- Passes the push of a lift column into the deck of a pallet robot.
- Datum: the column's axis, level with the top of the deck's tubes.
- Tubes: two steel tubes, 30 mm square, run fore and aft on either side, with inner faces 110 mm apart.
- From below, a rubber ring of 64 mm outside and 30 mm inside diameter presses on this part. A 30 mm cap on the column stands up through the ring to 2 mm below the datum.
- Two shoulder screws of 8 mm tie the deck down, 23 mm either side of the axis on a line across the tubes.
- The deck must be free to shift 2 mm every way on the column.
- Load: up to 5 kN upward, when the robot brakes with the pallet off centre.
- 400 a year.

The load arrives midway between two tubes, so the part is a short bridge: S235 plate, 110 x 120 x 6 mm, laser-cut and welded between them with its top flush.

A 35 mm hole gives the column's cap its 2 mm of float and 0.5 mm to spare. Both screws share one slot, 12 mm wide, which gives them the same float. The slot lies along the span. Across the middle, the weakest section, only the hole is then lost, and 85 mm of width remains.

Taken as simply supported, with each half of the ring pressing 16 mm from the middle, the plate sees 2500 N x 39 mm / (85 x 6² / 6) = 191 MPa. The hole's edge sees about 1.5 times as much, the handbook factor for such a hole in a bent plate: 287 MPa. S235 yields at 235, so a small spot there gives slightly under the first full load. In so ductile a steel that does no harm: the section as a whole, at 191, stays below yield, and the spot works elastically from then on, since 287 is less than twice 235. At 4 mm thickness the plate would see 430 MPa.

The corners are rounded to 4 mm. The seat is powder-coated with the welded deck.

CAD program (CadQuery, mm):

```python
"""Deck seat. Spans from beam to beam, with the slot for its screws along the span.

z = 0 is its underside, 6 mm below the datum at the tops of the tubes.
"""

import cadquery as cq

BEAM = 30
BEAM_OFF = 70
SEAT_T = 6
SEAT_W = 120
CARRIER_BORE = 30
CARRIER_PCD = 46
FLOAT = 2
SHOULDER = (8, 16)

TIE_L = 2 * BEAM_OFF - BEAM
SLOT_W = SHOULDER[0] + 2 * FLOAT

result = (
    cq.Workplane("XY")
    .box(TIE_L, SEAT_W, SEAT_T, centered=(True, True, False))
    .edges("|Z")
    .fillet(4)
    .faces(">Z")
    .workplane(origin=(0, 0, SEAT_T))
    .slot2D(CARRIER_PCD + SLOT_W, SLOT_W)
    .cutThruAll()
    .faces(">Z")
    .workplane(origin=(0, 0, SEAT_T))
    .hole(CARRIER_BORE + 2 * FLOAT + 1)  # round the carrier's cap
)
```
